Design the plastic core that holds 19 contacts in an HDMI socket.

- Coordinates: x from the centreline, y back from the mouth, z up from 1.0 mm above the board.
- Tongue: 10.80 mm wide, z 2.225 to 3.125, from y 1.5. The plug stops at y 6.5.
- Contacts: 0.2 mm strip, 0.45 mm blades at 1.00 mm pitch, ten below and nine above, offset by 0.50 mm. They stand 0.05 mm proud, turn down at y 10.3 and 10.9, and end in feet on the board. Each row arrives as a comb.
- Metal tube, pushed on from the front: inside 14.00 x 4.55 mm from z 0.4, narrowing above about z 3.5 to about 10.2 mm at the top (corners taken as sharp). Its floor ends at y 6.5, but runs on to y 8.0 within x ±3.0. Two tabs fold down behind the core, front faces at y 10.9, x ±1.5 to ±4.0, down to z 3.75; between them the roof is open from y 10.3.
- Rear cover: at y 11.65, with a 2.1 mm central window in its top from y 10.7.
- Board: 1.6 mm, locating holes of 1.5 mm at x ±5.0, y 7.4; at most 1 mm may stand out below.
- Loads: 44.1 N rearward, 39.2 N forward.
- Reflow at 250 °C; UL 94 V-0; 2,000,000 a year.

PPS-GF40 melts near 280 °C, above the reflow peak, and suits V-0. It is moulded round both combs, which avoids fitting 38 million contacts a year singly.

The mould opens vertically. Teeth pass between the blades of one row and pinch each blade of the other twice, leaving small holes. Pockets in the block's top and underside let steel back the blades, and thin the section.

The block is at least 0.1 mm clear of the tube. Nine crush ribs, squeezed 0.03 mm, centre the tongue. Shoulders at y 6.5 meet the tube's floor and take the pull. Two rear recesses take the tabs: 44.1 N over 2 x 2.5 x 0.7 mm is about 13 MPa. A rounded edge above each recess lets the tab fold over it.

Pads set the height on the board. Two 1.4 mm pegs, tapered to 0.9 mm, find the holes and stand out 0.6 mm below. A 1.9 mm key on top enters the cover's window.

The part in FreeCAD (millimetres):

```python
"""Insulator. Moulded round the contacts, and drawn along z."""

from math import radians, sin, tan
import FreeCAD as App
import Part
from FreeCAD import Vector

MOUTH_W = 14.0
MOUTH_H = 4.55
TONGUE_W, TONGUE_T, PITCH, BLADE_W = 10.8, 0.9, 1.0, 0.45
NOSE_Y, BLOCK_Y = 1.5, 6.5  # the tongue's nose, and the face that stops the plug
SEAT_Z = -1.0  # top of the 1.6 circuit board
CORNER_R, SMALL_R = 0.25, 0.15
BITE = 0.03
SHELL_T = 0.4
ROOF_X, SHOULDER_Z, SLOPE, LEDGE = 5.2, 3.65, 50, 20  # the keying shoulder, on the middle of the sheet
LEG_W = 1.45
LEG_L = 2.0
LEG_YS = (8.25, 11.85)
TAB_XS, TAB_Y, TAB_Z = (1.5, 4.0), 11.1, 3.75  # two tabs are folded down behind the insulator
SHELF_X = 3.0
SHIELD_T = 0.3
KEYWAY_Y = 10.7
DRAFT, BLEND_R = 0.5, 0.2
FIT, LEAD_IN = 0.1, 0.15  # clear of the shell all round, but for its crush ribs
RIB_R, RIB_L, RIB_YS = 0.3, 3.0, (7.2, 10.1)
REAR_Y = 11.55  # clear of the cover, so that the tabs take the push of the plug
KEY_W, KEY_L, KEY_CHAMFER = 1.9, 0.7, 0.1
PAD_XS, PAD_Y, PAD_R = (5.6, 6.85), 4.0, 0.4
PEG_X, PEG_Y, PEG_D, PEG_TIP_D, PEG_L, PEG_CONE = 5.0, 7.4, 1.4, 0.9, 2.2, 1.1
BEVEL_W, BEVEL_H, NOSE_CHAMFER = 0.7, 0.55, 0.15
POCKET_X, TOP_POCKET_YS, LOW_POCKET_YS = 5.3, (7.6, 9.7), (8.2, 9.6)
PIN_W, PIN_L, LOWER_PIN_YS, UPPER_PIN_YS = 0.35, 0.45, (4.1, 9.15), (3.3, 8.5)  # where the mould pinches each blade
CONTACT_T, CONTACT_R, TAIL_W, BLADE_PROUD = 0.2, 0.3, 0.3, 0.05
RAMP_Y, RAMP_ANGLE = 1.95, 35
BLADE_YS, NECK_L, FOOT_Y = (2.8, 9.45), 0.3, 12.9
LOWER_COUNT, LOWER_DROP_Y = 10, 10.3
UPPER_COUNT, UPPER_DROP_Y = 9, 10.9
SHELL_H = MOUTH_H + 2 * SHELL_T
WALL_X = (MOUTH_W + SHELL_T) / 2
ROOF_Z = SHELL_H - SHELL_T / 2
LEG_Z, END_Y = SEAT_Z - LEG_L, LEG_YS[1] + LEG_W
TONGUE_Z, MID_Z, TONGUE_TOP = (SHELL_H - TONGUE_T) / 2, SHELL_H / 2, (SHELL_H + TONGUE_T) / 2
BLADE_RISE = TONGUE_T / 2 + BLADE_PROUD - CONTACT_T  # from the middle of the tongue to the back of a blade
BASE_Z = SEAT_Z + CONTACT_T


def slant(angle):
    return tan(radians(angle))


def both_sides(corners):
    """A half outline, followed by its mirror image."""
    return corners + [(-u, v) for u, v in reversed(corners)]


def contact_path(side, drop_y):
    """Tip, ramp, blade, drop and solder foot; side is -1 below the tongue and 1 on it."""
    tip_z, foot_z = MID_Z + side * CONTACT_T / 2, SEAT_Z + CONTACT_T / 2
    blade_z = tip_z + side * BLADE_RISE
    return [(0, tip_z), (RAMP_Y, tip_z), (RAMP_Y + BLADE_RISE / slant(RAMP_ANGLE), blade_z),
            (drop_y, blade_z), (drop_y, foot_z), (FOOT_Y, foot_z)]


SLOPE_RUN = (ROOF_Z - SHOULDER_Z - (WALL_X - ROOF_X) * slant(LEDGE)) / (slant(SLOPE) - slant(LEDGE))
TUBE_PATH = [(ROOF_X, ROOF_Z), (ROOF_X + SLOPE_RUN, ROOF_Z - SLOPE_RUN * slant(SLOPE)), (WALL_X, SHOULDER_Z)]
LOWER_PATH, UPPER_PATH = contact_path(-1, LOWER_DROP_Y), contact_path(1, UPPER_DROP_Y)
CONTACT_EDGE = [(TAIL_W / 2, BLADE_YS[0] - NECK_L), (BLADE_W / 2, BLADE_YS[0]),
                (BLADE_W / 2, BLADE_YS[1]), (TAIL_W / 2, BLADE_YS[1] + NECK_L)]
LOWER_ROW = [PITCH * (i - (LOWER_COUNT - 1) / 2) for i in range(LOWER_COUNT)]
UPPER_ROW = [PITCH * (i - (UPPER_COUNT - 1) / 2) for i in range(UPPER_COUNT)]


def prism(corners, direction):
    return Part.Face(Part.makePolygon(corners + corners[:1])).extrude(direction)


def rounded_face(corners, radius):
    """A polygon with every corner rounded."""
    arcs = []
    for before, corner, after in zip(corners[-1:] + corners[:-1], corners, corners[1:] + corners[:1]):
        a, b = (before - corner).normalize(), (after - corner).normalize()
        half = a.getAngle(b) / 2
        middle = corner + (a + b).normalize() * (radius / sin(half) - radius)
        arcs.append(Part.Arc(corner + a * (radius / tan(half)), middle, corner + b * (radius / tan(half))))
    edges = []
    for arc, following in zip(arcs, arcs[1:] + arcs[:1]):
        edges += [arc.toShape(), Part.LineSegment(arc.EndPoint, following.StartPoint).toShape()]
    return Part.Face(Part.Wire(edges))


def upright_edges(shape):
    return [e for e in shape.Edges if abs(e.tangentAt(e.FirstParameter).z) > 0.99]


def nearest_edge(shape, point):
    return min(shape.Edges, key=lambda e: e.CenterOfMass.distanceToPoint(point))


def capped_box(width, length, height, origin, radius, chamfer):
    """A box with round corners and a chamfered top; the origin is the middle of its lower front edge."""
    box = Part.makeBox(width, length, height, origin - Vector(width / 2, 0, 0))
    box = box.makeFillet(radius, upright_edges(box))
    top = max(box.Faces, key=lambda f: f.CenterOfMass.z)
    return box.makeChamfer(chamfer, top.Edges)


def drafted_block(width, length, height):
    """A block that stands on its wide end, centred on the z axis."""
    x, y, inset = width / 2, length / 2, height * slant(DRAFT)
    wedge = Part.makeWedge(-x, 0, -y, inset - y, inset - x, x, height, y, y - inset, x - inset)
    return wedge.rotated(Vector(0, 0, 0), Vector(1, 0, 0), 90)


def contact(path):
    """A bent strip, whose ends are joined by a loop that passes clear of the insulator."""
    corners = path + [(FOOT_Y, -SHELL_H), (0, -SHELL_H)]
    loop = rounded_face([Vector(-BLADE_W, y, z) for y, z in corners], CONTACT_R + CONTACT_T / 2)
    across = Vector(2 * BLADE_W, 0, 0)
    outside = loop.makeOffset2D(CONTACT_T / 2).extrude(across)
    inside = loop.makeOffset2D(-CONTACT_T / 2).extrude(across)
    outline = both_sides([(TAIL_W / 2, 0), *CONTACT_EDGE, (TAIL_W / 2, FOOT_Y)])
    blank = prism([Vector(x, y, -SHELL_H) for x, y in outline], Vector(0, 0, 2 * SHELL_H))
    bends = [e for e in upright_edges(blank) if BITE < e.CenterOfMass.y < FOOT_Y - BITE]
    blank = blank.makeFillet(SMALL_R, bends)
    return outside.cut(inside).common(blank)


def pinch_pin(side):
    """The mould's teeth pass between the blades of the other row, and press each blade of this one on to the far steel."""
    gap = PITCH - BLADE_W
    outline = both_sides([(PIN_W / 2, side * BLADE_RISE), (gap / 2, -side * BLADE_RISE), (gap / 2, -side * TONGUE_T)])
    return prism([Vector(x, -PIN_L / 2, MID_Z + z) for x, z in outline], Vector(0, PIN_L, 0))


def pocket(half, ys, floor_z, side):
    """A drafted pocket that opens downwards (side -1) or upwards (side 1), drawn from its wide end."""
    flare = SHELL_H * slant(DRAFT)
    block = drafted_block(2 * (half + flare), ys[1] - ys[0] + 2 * flare, SHELL_H)
    block = block.makeFillet(BLEND_R, block.Edges)
    if side > 0:
        block = block.rotated(Vector(0, 0, 0), Vector(1, 0, 0), 180)
    return block.translated(Vector(0, sum(ys) / 2, floor_z + side * SHELL_H))


inserts = []
for side, row, path, pin_ys in ((-1, LOWER_ROW, LOWER_PATH, LOWER_PIN_YS), (1, UPPER_ROW, UPPER_PATH, UPPER_PIN_YS)):
    strip, tooth = contact(path), pinch_pin(side)
    for x in row:
        inserts.append(strip.translated(Vector(x, 0, 0)))
        for y in pin_ys:
            inserts.append(tooth.translated(Vector(x, y, 0)))

# Block, shaped to the inside of the shell
tube = rounded_face([Vector(x, 0, z) for x, z in both_sides(TUBE_PATH + [(WALL_X, LEG_Z)])], 1.5 * SHELL_T)
bore = tube.makeOffset2D(-SHELL_T / 2 - FIT).extrude(Vector(0, END_Y, 0))
insulator = (
    drafted_block(MOUTH_W - 2 * FIT, REAR_Y - BLOCK_Y, SHELL_H - BASE_Z)
    .translated(Vector(0, (BLOCK_Y + REAR_Y) / 2, BASE_Z))
    .common(bore)
)

# Key, which stands in the shield's window
key = capped_box(KEY_W, KEY_L, FIT + SHELL_T + SHIELD_T,
                 Vector(0, KEYWAY_Y + FIT, SHELL_H - SHELL_T - FIT), SMALL_R, KEY_CHAMFER)
insulator = insulator.fuse(key).removeSplitter()

# Tongue, with bevelled sides and a chamfered nose
outline = both_sides([(TONGUE_W / 2, TONGUE_Z), (TONGUE_W / 2, TONGUE_TOP - BEVEL_H), (TONGUE_W / 2 - BEVEL_W, TONGUE_TOP)])
tongue = prism([Vector(x, NOSE_Y, z) for x, z in outline], Vector(0, TOP_POCKET_YS[0] - NOSE_Y, 0))
insulator = insulator.fuse(tongue).removeSplitter()
root_edges = [
    e for e in insulator.Edges
    if abs(e.CenterOfMass.x) < 1
    and BLOCK_Y < e.CenterOfMass.y < BLOCK_Y + BLEND_R
    and TONGUE_Z - BITE < e.CenterOfMass.z < TONGUE_TOP + BITE
]
insulator = insulator.makeFillet(BLEND_R, root_edges)
nose_edges = [e for e in insulator.Edges if e.CenterOfMass.y < NOSE_Y + BITE and abs(e.CenterOfMass.x) < BITE]
insulator = insulator.makeChamfer(NOSE_CHAMFER, nose_edges)

# Room for the shell's shelf, and two pockets whose steel backs the blades
insulator = (
    insulator
    .cut(pocket(SHELF_X + CORNER_R, (PAD_Y, LOW_POCKET_YS[0] + PAD_R), SHELL_T + FIT, -1))
    .cut(pocket(POCKET_X, LOW_POCKET_YS, TONGUE_Z, -1))
    .cut(pocket(POCKET_X, TOP_POCKET_YS, TONGUE_TOP, 1))
    .removeSplitter()
)
insulator = insulator.makeChamfer(LEAD_IN, [nearest_edge(insulator, Vector(0, BLOCK_Y, SHELL_T + FIT))])

# Crush rib on the shelf, which holds the block up against those under the roof
shelf_rib = Part.makeCylinder(RIB_R, RIB_L, Vector(-RIB_L / 2, RIB_YS[0], SHELL_T + RIB_R - BITE), Vector(1, 0, 0))
insulator = insulator.fuse(shelf_rib).removeSplitter()

for side in (-1, 1):
    # A recess, over whose round shoulder a tab is folded
    tab_x, tab_w, face_y = side * sum(TAB_XS) / 2, TAB_XS[1] - TAB_XS[0], TAB_Y - SHELL_T / 2 + BITE
    recess_w = tab_w + 2 * LEAD_IN
    recess = Part.makeBox(recess_w, END_Y, SHELL_H, Vector(tab_x - recess_w / 2, face_y, TAB_Z - LEAD_IN))
    insulator = insulator.cut(recess).removeSplitter()
    insulator = insulator.makeFillet(SHELL_T, [nearest_edge(insulator, Vector(tab_x, face_y, SHELL_H))])
    # Crush ribs under the roof and on the side wall, which centre the tongue in the mouth
    roof_ribs = [
        Part.makeCylinder(RIB_R, tab_w, Vector(tab_x + tab_w / 2, y, SHELL_H - SHELL_T - RIB_R + BITE), Vector(-1, 0, 0))
        for y in RIB_YS
    ]
    # The quarter turn buries the seam of the cylinder in the block
    wall_rib = Part.makeCylinder(RIB_R, RIB_L).rotated(Vector(0, 0, 0), Vector(0, 0, 1), 90)
    wall_ribs = [wall_rib.translated(Vector(side * (MOUTH_W / 2 - RIB_R + BITE), y, BASE_Z)) for y in RIB_YS]
    # A pad that stands on the board and reaches under the shell's floor, which it leaves room to spring
    pad = capped_box(PAD_XS[1] - PAD_XS[0], REAR_Y - PAD_R - PAD_Y, -SEAT_Z - FIT,
                     Vector(side * sum(PAD_XS) / 2, PAD_Y, SEAT_Z), PAD_R, LEAD_IN)
    # A peg that locates the socket on the board
    peg_tip = Vector(side * PEG_X, PEG_Y, SEAT_Z - PEG_L)
    peg = Part.makeCone(PEG_TIP_D / 2, PEG_D / 2, PEG_CONE, peg_tip).fuse(
        Part.makeCylinder(PEG_D / 2, PEG_L - PEG_CONE - SEAT_Z, peg_tip + Vector(0, 0, PEG_CONE))
    )
    insulator = insulator.multiFuse([*roof_ribs, *wall_ribs, pad, peg]).removeSplitter()

result = insulator.cut(inserts).removeSplitter()
Part.show(result)
```
